We need a small plate that brings one signal cable through the robot's rear connector panel. A plant with a different cable should be able to change this piece and leave the panel alone.

Take the centre of the panel's 28 mm cable hole as zero. The panel is 6.35 mm thick and has four M5 threads at ±17 mm across and ±33 mm up and down. The cable gland has an M16 × 1.5 thread, 8 mm long, and a hexagon 20 mm across flats; it sits on the hole's centre. Connectors and panel edges leave ±45 mm across and ±75 mm in height. The load is an occasional tug on an 8 mm cable. The hall is dusty. 1,500 a year.

The gland needs a thread and a flat seat, and the 28 mm hole has to be covered. A flat piece does both, so I cut it by laser from S235 and tap the one thread in a jig.

The plate is 4.76 mm thick. That gives the M16 × 1.5 thread about three turns, enough for a cable gland. The gland's 8 mm tail stands out 3.2 mm behind, inside the panel's hole.

At 55 × 100 mm the plate overlaps the hole by 13.5 mm at the sides and leaves 10.5 mm from the screw centres to the nearest edge. It stays well inside the room between the connectors. Four 5.5 mm holes match the panel's threads. The corners have a 4 mm radius, and the plate is painted with the base.

The model, in FreeCAD:

```python
"""Gland plate, drawn where it sits on the robot: X forward and Y to the left from the base's turning axis, Z up from the floor.

The centre of the panel's cable hole lies at Y -61, Z 97, and the panel's outside at X -421.35; the plate stands out to the rear from there.
"""

import FreeCAD as App
import Part
from FreeCAD import Vector

CLEARANCE = {3: 3.4, 4: 4.5, 5: 5.5, 6: 6.6, 8: 9, 10: 11, 12: 13.5, 16: 17.5}
THICK = 4.76
STOUT = 6.35


def corners(width, height):
    return [(u * width / 2, v * height / 2) for u in (1, -1) for v in (1, -1)]


def hole(y, z, d):
    return Part.makeCylinder(d / 2, THICK + 2, Vector(PANEL_OUTSIDE + 1, y, z), Vector(-1, 0, 0))


BASE_REAR = -415
PANEL_OUTSIDE = BASE_REAR - STOUT
GLAND = (-61, 97)
GLAND_SCREWS = [(GLAND[0] + u, GLAND[1] + v) for u, v in corners(34, 66)]
GLAND_THREAD = (16, 1.5)

plate = Part.makeBox(THICK, 55, 100, Vector(PANEL_OUTSIDE - THICK, GLAND[0] - 55 / 2, GLAND[1] - 100 / 2))
plate = plate.makeFillet(4, [e for e in plate.Edges if e.BoundBox.XLength > THICK / 2])

screw_holes = [hole(y, z, CLEARANCE[5]) for y, z in GLAND_SCREWS]
gland_thread = hole(GLAND[0], GLAND[1], GLAND_THREAD[0])
plate = plate.cut([*screw_holes, gland_thread])

result = plate
Part.show(result)
```
